Design the upper deck of a classroom rover, 1,000 a year, which carries up to 1 kg of battery and boards on M3 posts at 25 mm pitch. Measured from the middle of its top, it rests on four M3 posts at 87 mm across by 70 mm along, passes leads to the boards on top through grommets for 8 mm holes on 56 x 70 mm, holds a servo bracket by two M3 screws 12 mm apart, centred 81 mm ahead and 5.3 mm right, and offers a second servo place (case 22.8 x 12.2 mm, ear holes 27.8 mm apart) centred 82 mm behind and 5.3 mm left. A controller hangs from 12.7 mm adhesive pads on 72 x 20 mm, centred 58 mm behind, with motor plugs that reach to 82 mm behind, and the front also takes a snap-in switch (19.2 x 13 mm cut-out), an M12 socket with 11 mm flats, and a sensor lead whose plug measures 10.4 x 2.6 mm.

Most of the work in this part is holes, which a laser cuts at no extra tooling cost. It is 1 mm DC01 steel with a top of 177 x 140 mm, folded along both sides and powder coated.

The load is light. With 10 N midway between posts 87 mm apart, the moment is 10 x 87/4 = 218 N mm, or 16 MPa if only 100 mm of the sheet's length works, less its five grid holes. Side lips 7 mm deep, growing to 11 mm toward the ends, stiffen the long edges.

The 5 x 5 grid fills the middle. Switch and socket sit ahead of it, 37.5 mm to either side, with the lead's slot between them. That slot is 23 x 3 mm, so the plug passes through it. The socket's hole has two flats, which stop it turning as its nut is tightened. At the rear a notch 13 mm deep and 23.4 mm wide takes a servo from the open edge, but not while the controller hangs there: its motor plugs reach 6.1 mm past the front of the servo's case. For a layout with the servo at the rear, the controller must first come off its pads and go elsewhere. The area of the pads has no cut-outs under them.

The part in CadQuery (millimetres):

```python
"""Deck.

The origin is on the floor, 109.5 below the middle of the deck's top. The rover looks toward -y, and +x is its left side.
"""

import cadquery as cq

SHEET = 1
BEND_R = 1  # inside radius of every bend
BEND_OUT = BEND_R + SHEET
M3_HOLE, M2_HOLE = 3.4, 2.4  # ISO 273 medium; they still clear under the coat
COAT = 0.06  # powder, on each face
SLOT_W = 3
BODY_TOP = 78.5
POST_PITCH, GROMMET_PITCH = (87, 70), (56, 70)
POST_L = 30
DECK_TOP = BODY_TOP + POST_L + SHEET
DECK_W, DECK_L = 140, 177
LIP_H, WING_H, WING_START, WING_TIP = 7, 11, 56.5, 100
GILL_Y, GILL_DROP, GILL, GILL_PITCH = 84.3, 5.2, 3, 10
GRID, GRID_COUNT = 25, 5
END_SLOT_X, FRONT_SLOT_Y, REAR_SLOT_Y = 62.3, -81, 82
FRONT_SLOT_GAP, REAR_SLOT_GAP = 32.4, 41
LEAD_SLOT_Y, LEAD_SLOT_L = -66.7, 23
NOTCH_DEPTH = 13  # takes the servo in the kit's other layout
PANEL_X, PANEL_Y = 37.5, -65  # switch on the left, socket on the right
FOOT_PITCH = 12
SERVO_OFFSET = 5.3  # middle of the case from the output
SERVO_CUTOUT = (23.4, 12.8)
EAR_PITCH = 27.8
SWITCH_CUTOUT = (19.2, 13)
SOCKET_NECK = 12
SOCKET_FLATS = 11
GROMMET_HOLE = 8


def bent_block(width, height, radius):
    """A block that stands on the wings' lower edge, with its long top edges rounded."""
    return (
        cq.Workplane("XY", origin=(0, 0, DECK_TOP - WING_H))
        .box(width, 2 * WING_TIP, height, centered=(True, True, False))
        .edges("|Y and >Z")
        .fillet(radius)
    )


def flatted(across, flats):
    """A round cutter with two flats, which lie square to y."""
    return (
        cq.Workplane("XY")
        .circle(across / 2)
        .extrude(SHEET, both=True)
        .intersect(cq.Workplane("XY").box(2 * across, flats, 4 * SHEET))
    )


# channel, open downward
channel = bent_block(DECK_W, WING_H, BEND_OUT).cut(
    bent_block(DECK_W - 2 * SHEET, WING_H - SHEET, BEND_R)
)

# side view: lips, wings and gills
lip, wing, gill = DECK_TOP - LIP_H, DECK_TOP - WING_H, DECK_TOP - GILL_DROP
side = (
    cq.Workplane("YZ")
    .polyline([
        (0, lip),
        (WING_START, lip),
        (WING_START + lip - wing, wing),
        (WING_TIP, wing),
        (DECK_L / 2, DECK_TOP - BEND_OUT),
        (DECK_L / 2, DECK_TOP),
        (0, DECK_TOP),
    ])
    .close()
    .extrude(DECK_W, both=True)
    .edges("|X and >Y")
    .fillet(SHEET)
)
slant = (
    cq.Workplane("YZ")
    .polyline([(0, 0), (GILL, -GILL), (2 * GILL, -GILL), (GILL, 0)])
    .close()
    .extrude(DECK_W, both=True)
    .edges("|X and (<Y or >Y)")
    .fillet(0.2)  # the beam leaves no sharp point
)
for k in range(3):
    side = side.cut(slant.translate((0, GILL_Y - k * GILL_PITCH, gill)))
side = side.mirror("XZ", union=True)

# holes in the top
deck = (
    channel.intersect(side)
    .copyWorkplane(cq.Workplane("XY", origin=(0, 0, DECK_TOP)))
    .rarray(GRID, GRID, GRID_COUNT, GRID_COUNT)
    .circle(M3_HOLE / 2)
    .cutBlind(-SHEET)
    .rarray(*POST_PITCH, 2, 2)
    .circle(M3_HOLE / 2)
    .cutBlind(-SHEET)
    .rarray(*GROMMET_PITCH, 2, 2)
    .circle(GROMMET_HOLE / 2)
    .cutBlind(-SHEET)
)
for x, y, gap in ((-SERVO_OFFSET, FRONT_SLOT_Y, FRONT_SLOT_GAP), (SERVO_OFFSET, REAR_SLOT_Y, REAR_SLOT_GAP)):
    for start, end in ((-END_SLOT_X, x - gap / 2), (x + gap / 2, END_SLOT_X)):
        deck = deck.pushPoints([((start + end) / 2, y)]).slot2D(end - start, SLOT_W).cutBlind(-SHEET)
deck = (
    deck.pushPoints([(0, LEAD_SLOT_Y)])
    .slot2D(LEAD_SLOT_L, SLOT_W)
    .cutBlind(-SHEET)
    .pushPoints([(-SERVO_OFFSET + s * FOOT_PITCH / 2, FRONT_SLOT_Y) for s in (-1, 1)])
    .circle(M3_HOLE / 2)
    .cutBlind(-SHEET)
    .pushPoints([(SERVO_OFFSET + s * EAR_PITCH / 2, REAR_SLOT_Y) for s in (-1, 1)])
    .circle(M2_HOLE / 2)
    .cutBlind(-SHEET)
    .pushPoints([(SERVO_OFFSET, DECK_L / 2)])
    .rect(SERVO_CUTOUT[0], 2 * NOTCH_DEPTH)
    .cutBlind(-SHEET)
    .pushPoints([(PANEL_X, PANEL_Y)])
    .rect(*[size + 2 * COAT for size in SWITCH_CUTOUT])  # cut-out of a 21 x 15 snap-in rocker switch
    .cutBlind(-SHEET)
)
# M12 neck of the DC socket, keyed by its flats
socket = flatted(SOCKET_NECK + 0.2 + 2 * COAT, SOCKET_FLATS + 0.2 + 2 * COAT)
deck = deck.cut(socket.translate((-PANEL_X, PANEL_Y, DECK_TOP)))

result = deck
```
